Inside a telescopic column, a toothed belt runs 1.5 mm clear of the tube that it has to lift. This part fills that gap where a 40 mm square clamp presses the belt to the tube, so that the belt stays straight. The clamp's four M4 screws pass at (±14, ±10) mm from its centre into threads in the tube. The belt is 16 mm wide, and the part lies in a channel 42 mm wide. It sees the screws' pressure and, by friction on its two faces, the belt's pull on its way from the clamp to the tube. The space is dry and closed, and 200 are needed a year.

The gap matches a stock sheet, 1.52 mm, so the pad needs no machining to thickness. Without it the screws would pull the belt sideways to the tube, and the belt would bend at both ends of the clamp on every stroke.

The pad is 40 mm square, like the clamp, so the clamp's edges are backed all round, and it drops into the 42 mm channel with 1 mm to spare on each side. Its four holes are 4.5 mm, so the M4 screws pass freely and the threads in the tube do the pulling. The 2 mm corners keep it from catching as it is slipped in.

It is laser-cut from 5052-H32 and tumbled to remove the burr, which would otherwise hold the faces apart. It stays bare: it is hidden and dry, and a coating would only add to its thickness.

The part in build123d (millimetres):

```python
"""Clamp pad."""

from build123d import *

UP = (0, 0, 1)
RIGHT = (1, 0, 0)
BACK = (0, 1, 0)
HANGING = (Align.CENTER, Align.CENTER, Align.MAX)
CLEARANCE = {3: 3.4, 4: 4.5, 5: 5.5, 6: 6.6, 8: 9.0}  # ISO 273, medium
GAUGE_16 = 1.52
CLAMP_W = 40
CLAMP_L = 40
CLAMP_SCREW_Y = 14


def at(x=0, y=0, z=0, way=UP):
    return Plane((x, y, z), x_dir=BACK if way[0] else RIGHT, z_dir=way).location


def pair(half, middle=0):
    return (middle - half, middle + half)


def grid(xs, ys, zs, way=UP):
    xs, ys, zs = (v if isinstance(v, (tuple, list)) else [v] for v in (xs, ys, zs))
    return [at(x, y, z, way) for x in xs for y in ys for z in zs]


def drill(places, d, depth):
    with Locations(*places):
        Cylinder(d / 2, depth, align=HANGING, mode=Mode.SUBTRACT)


def clear(places, size, depth):
    drill(places, CLEARANCE[size], depth)


def prism(outline, z0, z1, mode=Mode.ADD, place=Location()):
    extrude(place * Pos(0, 0, z0) * outline, z1 - z0, dir=Plane(place).z_dir, mode=mode)


def rounded(length, width, radius, x=0, y=0):
    with BuildSketch() as outline:
        with Locations((x, y)):
            RectangleRounded(length, width, radius)
    return outline.sketch


def clamp_holes(z):
    return grid(pair(CLAMP_SCREW_Y), pair(CLAMP_L / 4), z)


with BuildPart() as piece:
    prism(rounded(CLAMP_W, CLAMP_L, 2), 0, GAUGE_16)
    clear(clamp_holes(GAUGE_16), 4, GAUGE_16)

result = piece.part
```
